A wafer scrubber's spindle has a fast motor that dries at 9500 rpm and, below it on the same axis, a gear motor that turns it slowly for scrubbing; this hub joins the gear motor to a one-way roller clutch, which the fast motor's shaft overruns. Heights count from the gear motor's face: its 6 mm shaft ends at 25 and has a flat 0.5 deep from 4 up, while the fast motor's 8 mm shaft comes down to 27 and needs the full length of the clutch, a drawn cup 12 across and 12 long. The hub passes up to 0.3 N m at 2000 rpm inside a dry housing of 48 bore, free from 5 to 41, with a 6.5 hole for a key in its side at 16; yearly need, 80.

The hub is a sleeve 20 across and 31 long, from 8 to 39 above the gear motor's face. Its lower bore of 6.03 takes 17 of the motor's shaft. The upper one, 12 across and 13 deep, takes the pressed-in clutch level with the fast motor's shaft.

Both bores are reamed from the same end in one grip of the lathe. The clutch ties two motors together, and any offset between the bores would load its rollers on every turn.

A drawn-cup clutch relies on its housing to stay round when the rollers wedge. The wall is therefore 4 mm of stainless steel; aluminium would give nearly three times as much. Grade 303 turns easily and needs no coating.

An M4 set screw bears on the shaft's flat, opposite the housing's key hole. At 0.3 N m and 2.5 mm it holds 120 N. The 7 mm wall there hides a 6 mm screw completely, so nothing sticks out as it spins.

CAD program (FreeCAD, mm):

```python
"""Clutch hub. z = 0 is its lower end, 8 above the gear motor's face."""

import FreeCAD as App
import Part
from FreeCAD import Vector

SLIP = 0.03
MOTOR_SHAFT = 6
CLUTCH_D = 12
HUB_Z = (8, 39)

length = HUB_Z[1] - HUB_Z[0]
edge = 0.3

hub = Part.makeCylinder(20 / 2, length)
rims = [e for e in hub.Edges if isinstance(e.Curve, Part.Circle)]
hub = hub.makeChamfer(edge, rims)

motor_bore = Part.makeCylinder((MOTOR_SHAFT + SLIP) / 2, length)
clutch_bore = Part.makeCylinder(CLUTCH_D / 2, 13, Vector(0, 0, length - 13))
screw_hole = Part.makeCylinder(4 / 2, 20, Vector(0, 0, 8), Vector(1, 0, 0))

result = hub.cut(motor_bore).cut(clutch_bore).cut(screw_hole).removeSplitter()
Part.show(result)
```
